- Lower half of the bottle of a hand-pumped sprayer. It holds at least 1.2 litres and stands on a bench.
- Heights are from the bench, on the bottle's axis.
- The upper half is HDPE. Its round tongue, 129 mm inside and 137.6 mm outside at its foot (137.9 mm at its top), stands on this part at 133 mm, and loses 1.2 mm of length as the two are joined for good, airtight. Above the tongue, the upper half's belt ends at 140.2 mm once joined.
- A strainer, 7 mm across at its foot, hangs 18 mm off the axis with its end at 8.8 mm. It must not touch the floor.
- Pressure: 3 bar for hours, 4 bar at most.
- The user pushes down with 170 N, 3.5 mm off the axis; it must not rock.
- Overall width: 160 mm at most.
- Contents: cleaners, light oils, plant treatments.
- 100,000 a year.

The upper half is HDPE, so I use HDPE too and spin-weld the joint. The bowl is injection-moulded mouth up, with 1° of draft on the wall.

At 133 mm across and 3 mm thick, the wall carries 0.3 x 65 / 3 = 6.5 MPa at 3 bar. A flat floor would bulge, so the floor is a deep dome, 2.5 mm thick. It leaves about 1.8 mm under the strainer.

A dome can't stand, so I add a ring of 29 mm radius and five fins, 2.5 mm thick at the foot. The fins touch the bench out to about 55 mm from the axis. Between two fins the base still reaches 44 mm, far outside the push.

The wall widens at the top into a flange with a ledge at 133 mm for the tongue. Outside the tongue a gap grows from 0.2 mm at the ledge to about 0.65 mm at the top, and takes the weld's flash. The flange ends at 140 mm, so a 0.2 mm seam is left.

The part in CadQuery (millimetres):

```python
"""Bottle bowl."""

import math
import cadquery as cq

DRAFT = 1
SLOPE = math.tan(math.radians(DRAFT))
BOTTLE_WALL, FLOOR_WALL = 3, 2.5
BOWL_R, BOWL_FLOOR, DOME_R = 66.5, 1.5, 62
FLARE_Z, FLANGE_R, SEAM_Z = 124, 71.5, 140
WELD_Z = 133
WELD_R = (64.5, 68.8)
TRAP_W = (0.2, 0.8)  # the flash trap round the tongue, at its foot and its top
FINS, FIN_TURN, FIN_R, FIN_T, FIN_CORNER = 5, 4, 61.5, 2.5, 7
STAND_R, STAND_T, ROOT_R = 29, 2, 0.7


def profile(*corners):
    """A face in the XZ plane; a third number rounds that corner."""
    points = [corner[:2] for corner in corners]
    sketch = cq.Sketch().polygon(points + points[:1])
    for x, z, *radius in corners:
        if radius:
            nearest = cq.selectors.NearestToPointSelector((x, z, 0))
            sketch = sketch.reset().vertices(nearest).fillet(radius[0])
    return cq.Workplane("XZ").placeSketch(sketch.reset())


def turned(*corners):
    """The profile revolved about Z."""
    return profile(*corners).revolve(360, (0, 0, 0), (0, 1, 0))


def slab(face, width, height, lean):
    """The face drawn out along Y: so wide at its foot, with sides that lean outward above it."""
    foot = width / 2
    top = foot + height * math.tan(math.radians(lean))
    sides = (
        cq.Workplane("YZ")
        .polyline([(-foot, 0), (foot, 0), (top, height), (-top, height)])
        .close()
        .extrude(BOWL_R)
    )
    return face.extrude(foot + 3, both=True).intersect(sides)


def bowl_inside():
    """The room in the bowl, with the ledge that the shoulder's tongue is welded on, and the flash trap round it."""
    floor, r, (inner, outer) = BOWL_FLOOR + FLOOR_WALL, BOWL_R - BOTTLE_WALL, WELD_R
    return turned((0, floor), (r - FLARE_Z * SLOPE, floor, DOME_R - FLOOR_WALL), (r, FLARE_Z, 20), (inner, WELD_Z),
                  (outer + TRAP_W[0], WELD_Z), (outer + TRAP_W[1], SEAM_Z), (0, SEAM_Z))


bowl = turned((0, BOWL_FLOOR), (BOWL_R - FLARE_Z * SLOPE, BOWL_FLOOR, DOME_R), (BOWL_R, FLARE_Z, 5),
              (FLANGE_R - 0.2, WELD_Z, 3), (FLANGE_R, SEAM_Z), (0, SEAM_Z))

# Standing ring and fin feet
ring = turned((STAND_R - STAND_T, 0), (STAND_R, 0), (STAND_R + 0.3, 12), (STAND_R - STAND_T - 0.3, 12))
bowl = (
    bowl.union(ring)
    .edges(cq.selectors.BoxSelector((-1, -1, 5), (1, 1, 8)))
    .fillet(ROOT_R + 0.1)
)

fin = slab(
    profile((STAND_R - 1, 0), (FIN_R, 0, FIN_CORNER), (FIN_R + DOME_R * SLOPE, DOME_R), (STAND_R - 1, DOME_R)),
    FIN_T, DOME_R, 0.6,
)
fins = (
    cq.Workplane("XY")
    .polarArray(0, FIN_TURN, 360, FINS)
    .eachpoint(lambda loc: fin.val().moved(loc))
    .combine()
)
bowl_shape, fins_shape = bowl.val(), fins.val()


def at_root(edge):
    """Whether the edge runs where a fin meets the bowl or its standing ring."""
    middle = cq.Vertex.makeVertex(*edge.positionAt(0.5).toTuple())
    return middle.distance(fins_shape) < 0.1 and middle.distance(bowl_shape) < 1


bowl = bowl.union(fins).edges().filter(at_root).fillet(ROOT_R)

result = bowl.cut(bowl_inside())
```
